This piece ties a hanging arm to the slide of a vertical lift. Datum is the middle of the slide, in the plane of its two rib tops. The ribs are 160 mm long, lie 62 to 72 mm to each side of the middle, and have M5 threads at X = ±67, Z = ±60. Between them a fixed cover passes, its face 8 mm below the datum plane, and a 3 mm glide strip will be stuck on our side of it. The arm, 80 mm wide, is held by four M8 screws on 40 x 90 mm (X by Z). Weight is up to 450 N; hard braking sideways adds 250 N m about the axis square to the plate. The column behind is 160 mm wide. Outdoors, four a year.

Weight is small here; the 250 N m of twist in the plate's plane decides. On the M5 pattern, 90 mm from the middle, it makes 250 / (4 x 0.09) = 0.7 kN a screw, which friction should hold. If it slips, something firmer must stop it.

So a 10 mm plate of 6061-T6, 160 mm square, is rebated by 4 mm along both sides. The part left between is 123.8 mm wide and drops between the ribs with 0.1 mm to each. It meets them before the screws reach the sides of their 5.5 mm holes.

The depth of 4 mm is set by the cover: 8 less 4 less the 3 mm glide strip leaves 1 mm.

Four M8 threads run through the full 10 mm for the arm. Outline by laser, holes drilled and tapped in a jig, rebates milled.

CAD program (CadQuery, mm):

```python
"""Lift table. The face toward the cover lies on z = 0, 4 mm below the plane of the rib tops; Z points out to the arm, and Y runs along the ribs, which is Z in the brief."""

import cadquery as cq

COLUMN_W = 160
SLIDE_W = 144
SLIDE_L = 160
RIB_W = 10
RIB_SCREWS = (134, 120)
TABLE_T, TABLE_BOLTS = 10, (40, 90)
TABLE_KEY, TABLE_KEY_W = 4, SLIDE_W - 2 * RIB_W - 0.2  # the table is let in between the ribs
PASS = {3: 3.4, 4: 4.5, 5: 5.5, 6: 6.6, 8: 9, 10: 11, 12: 13}

rebates = (
    cq.Workplane("XY")
    .rarray((COLUMN_W + TABLE_KEY_W) / 2, 1, 2, 1)
    .rect((COLUMN_W - TABLE_KEY_W) / 2, SLIDE_L)
    .extrude(TABLE_KEY)
)

table = (
    cq.Workplane("XY")
    .box(COLUMN_W, SLIDE_L, TABLE_T, centered=(True, True, False))
    .edges("|Z")
    .fillet(4)
    .cut(rebates)
    .faces(">Z")
    .workplane(origin=(0, 0, TABLE_T))
    .rect(*RIB_SCREWS, forConstruction=True)
    .vertices()
    .hole(PASS[5])
    .faces(">Z")
    .workplane(origin=(0, 0, TABLE_T))
    .rect(*TABLE_BOLTS, forConstruction=True)
    .vertices()
    .hole(8)
)

result = table
```
